- Job: keep a swinging arm and its spring washer on a fixed pivot pin, on the outside of a headset.
- Datum: centre of the pin's end face, Z outwards.
- Pin: 9.85 mm across at its end, with a central hole for a 2.2 x 6.5 mm tapping screw, head 4.2 mm across. Two pips, 1.6 mm thick and 1.4 high, stand at X = ±3.7.
- Washer: 10.5 mm bore, 15 mm outside. It lies round the pin just below Z = 0 and pushes outwards with 25 N.
- The arm is swung by hand many times a day and drags the washer round. That must never loosen the screw.
- At least 4 mm of the screw has to enter the pin.
- Hair and fingers touch this piece; it may stand out by 4 mm, screw head apart.
- Quantity: 2,000 a year.

The screw must not feel the arm turn, so the cap itself is keyed: two 1.8 mm holes drop over the pips. With a friction of 0.2 the washer drags with 25 x 0.2 x 6.4 = 32 N mm, about 4 N on each pip.

The disc is 16 mm across and covers the 15 mm washer. It is 1.8 mm thick, so the pips end 0.4 mm below its face, clear of the screw head, and 4.7 mm of the screw enters the pin. The washer pushes the disc away from the pin, so only the screw's head holds it, and the push acts about 4.3 mm outside the head's edge. Taken as a plain cantilever, that is 25 x 4.3 / (π x 4.2) = 8.1 N mm on each mm of that edge, and bends the disc with 6 x 8.1 / 1.8² = 15 MPa. A closed disc sees less, and ABS yields at about 40 MPa.

The screw's hole is 2.5 mm, which leaves 1.55 mm of plastic between it and each pip's hole. The outer edge is rounded by 0.8 mm for hair and fingers. The cap is injection moulded with a straight draw, and the core forms all three holes.

CAD program (FreeCAD, mm):

```python
"""Arm cap."""

import FreeCAD as App
import Part
from FreeCAD import Vector

WAVE_D = 15.0
ARM_CAP_T, ARM_PIP_D, ARM_PIP_R = 1.8, 1.6, 3.7  # two pips key the cap, so that the arm can't turn the screw


def make_post(x, y, z0, z1, d0, d1):
    if z0 > z1:
        z0, z1, d0, d1 = z1, z0, d1, d0
    return Part.makeCone(d0 / 2, d1 / 2, z1 - z0, Vector(x, y, z0))


p = make_post(0, 0, 0, ARM_CAP_T, WAVE_D + 1, WAVE_D + 0.6)
p = p.makeFillet(0.8, [e for e in p.Edges if e.CenterOfMass.z > ARM_CAP_T - 0.01])

holes = [Part.makeCylinder(1.25, ARM_CAP_T + 2, Vector(0, 0, -1))]
for x in (-ARM_PIP_R, ARM_PIP_R):
    holes.append(Part.makeCylinder(ARM_PIP_D / 2 + 0.1, ARM_CAP_T + 2, Vector(x, 0, -1)))

result = p.cut(holes)
Part.show(result)
```
